The autopilot of a small unmanned aircraft sits under an opening in the fuselage's back. We need the lid, 120 a year.

Datum: the front end of the opening's seam plane, on the centreline; "along" runs aft in that plane, "up" is square to it. The plane starts 280 mm above the ground, 668 mm behind the nose, and slopes down 8.8° aft.

- The opening is 340.6 mm long, with 9.3 mm corners in side view. It starts 0.3 mm ahead of the datum and 0.3 mm below it.
- The outside continues the fuselage, whose skin is 1.15 mm PC-ABS, painted white. Half width / back height above ground: 85/320 at 686 behind the nose, 64/280 at 836, 42/248 at 996.
- A ledge under the seam has M3 threads on each side at 16.6, 172.0 and 327.6 along, and 10.7, 6.4 and 8.2 up, square to the skin. The ledge's top lies 1.3 mm under the fuselage's outside.
- Suction in flight: up to 20 N.
- Comes off for service; -10 to 45 °C, sun.

The lid must continue a curved back without a step, weigh little and come off often. I form it from PC-ABS sheet in a hollow tool, which puts the accurate face outside, then rout the edge, drill it in a jig and paint it.

The wall is 1.3 mm, because the ledge lies 1.3 mm under the outside: the lid rests on it and stays flush when the screws are tight. With 1.15 mm, like the skin around it, the screws would draw the lid 0.15 mm below flush. The thicker wall adds about 7 g. It is measured after forming, where the lid rests on the ledge. The arched section stiffens it, so it has no ribs. Suction of 20 N over six screws is about 3 N each.

The edge stands 0.6 mm inside the opening all round, which leaves room for paint and for growth in the sun. Over 340 mm, PC-ABS grows about 0.7 mm for 30 °C, but the skin around it is as warm and grows with it.

The six holes are 3.4 mm for M3, square to the local skin so that the heads sit flat. Their centres stay at least 6 mm from the edge.

The model, in CadQuery:

```python
"""Spine cover. Built on the plane of its seam."""

import math
import cadquery as cq

HEIGHT = 355
WALL = 1.3  # fills the depth to the ledge, so that the lid lies flush
SEAM = 0.3
M3_CLEAR = 3.4
POD = [(0, 0, 206, 206, 206, 0), (4, 9, 200, 212, 206, 0), (16, 20, 195, 220, 206, 0), (50, 41, 190, 241, 207, 0.01),
       (126, 74, 182, 280, 209, 0.04), (226, 96, 173, 319, 212, 0.07), (346, 106, 166, 347, 214, 0.08),
       (466, 105, 162, HEIGHT - 1, 215, 0.08), (566, 99, 160, 344, 213, 0.08), (686, 85, 160, 320, 210, 0.09),
       (836, 64, 162, 280, 206, 0.09), (996, 42, 165, 248, 202, 0.09), (1156, 29, 171, 229, 199, 0.05),
       (1306, 24, 174, 221, 197, 0), (1380, 22.5, 174.5, 219.5, 197, 0), (1432, 22, 175, 219, 197, 0)]
SPINE = cq.Location(cq.Vector(0, 668, 280), cq.Vector(1, 0, 0), -8.8)  # the plane of the spine cover's seam
SPINE_LONG, SPINE_R = 340, 9
SPINE_SCREWS = [(686, 288), (839, 260), (993, 238)]  # y and z


def through(rows, x):
    """The row at x, on smooth curves through the given rows."""
    steps = [b[0] - a[0] for a, b in zip(rows, rows[1:])]
    rates = [[(v - u) / h for u, v in zip(a, b)] for a, b, h in zip(rows, rows[1:], steps)]
    inner = [[(p * k + q * h) / (h + k) for p, q in zip(a, b)] for a, b, h, k in zip(rates, rates[1:], steps, steps[1:])]
    slopes = [rates[0], *inner, rates[-1]]
    k = min(max(sum(r[0] <= x for r in rows) - 1, 0), len(steps) - 1)
    h, t = steps[k], (x - rows[k][0]) / steps[k]
    return [(1 + 2 * t) * (1 - t) ** 2 * a + t * (1 - t) ** 2 * h * p + t * t * (3 - 2 * t) * b + t * t * (t - 1) * h * q
            for a, b, p, q in zip(rows[k], rows[k + 1], slopes[k], slopes[k + 1])]


def spread(a, b, count):
    """count + 1 values from a to b."""
    return [a + (b - a) * (k / count) for k in range(count + 1)]


def outline(points):
    """A spline through the points, closed by a straight line."""
    curve = cq.Edge.makeSpline(points, parameters=list(range(len(points))))
    return cq.Wire.assembleEdges([curve, cq.Edge.makeLine(points[-1], points[0])])


def pod_row(y):
    return through([(math.sqrt(r[0]), *r[1:]) for r in POD], math.sqrt(y))


def pod_point(y, angle, inset=0):
    """The fuselage's skin at station y; angle: degrees up from the port chine."""
    if inset:
        out = pod_normal(y, angle)
        return pod_point(y, angle) - cq.Vector(out.x, 0, out.z) * (inset / (out.x ** 2 + out.z ** 2))
    _, half, belly, back, chine, waist = pod_row(y)
    c, s = math.cos(math.radians(angle)), math.sin(math.radians(angle))
    full = 2 + 0.6 * math.sin(math.pi / 2 * min(max((1400 - y) / 550, 0), 1)) ** 2 * (s > 0)
    reach = (abs(c) ** full + abs(s) ** full) ** (-1 / full)
    rise = reach * s * (back - chine if s > 0 else chine - belly)
    return cq.Vector(half * reach * c * (1 - waist * (1 - math.exp(-(rise / half / 0.3) ** 2))), y, chine + rise)


def pod_normal(y, angle):
    along = pod_point(y + 0.1, angle) - pod_point(y - 0.1, angle)
    up = pod_point(y, angle + 0.5) - pod_point(y, angle - 0.5)
    return along.cross(up).normalized()


def pod_angle(y, z):
    low, high = -90, 90
    while high - low > 0.001:
        middle = (low + high) / 2
        low, high = (middle, high) if pod_point(y, middle).z < z else (low, middle)
    return low


def on_pod(y, angle):
    """A place on the skin, with z pointing out of it."""
    out = pod_normal(y, angle)
    return cq.Location(cq.Plane(pod_point(y, angle), cq.Vector(0, 1, 0).cross(out), out))


def pod_body(start, end, low, high, inset=0):
    """The fuselage between two stations and two angles, closed by a chord."""
    angles = spread(low, high, round((high - low) / 5))
    steps = max(round((end ** 0.5 - start ** 0.5) / 0.5), 6)
    return cq.Solid.makeLoft([outline([pod_point(v * v, a, inset) for a in angles])
                              for v in spread(start ** 0.5, end ** 0.5, steps)])


SPINE_STUDS = [on_pod(y, pod_angle(y, z)) for y, z in SPINE_SCREWS]


def spine_view(gap):
    """The cover's opening seen from the side, with round corners, as a block right across the fuselage."""
    return (
        cq.Workplane("XY")
        .box(240, SPINE_LONG + 2 * gap, 100 + gap, centered=(True, False, False))
        .translate((0, -gap, -gap))
        .edges("|X")
        .fillet(SPINE_R + gap)
    )


def spine_body(inset=0):
    return cq.Workplane(obj=pod_body(650, 1030, 0, 180, inset).moved(SPINE.inverse))


part = spine_body().intersect(spine_view(-SEAM)).cut(spine_body(WALL))
for stud in SPINE_STUDS:
    hole = cq.Workplane(cq.Plane(SPINE.inverse * stud)).workplane(offset=1).circle(M3_CLEAR / 2).extrude(-5)
    part = part.cut(hole).cut(hole.mirror("YZ"))

result = part
```
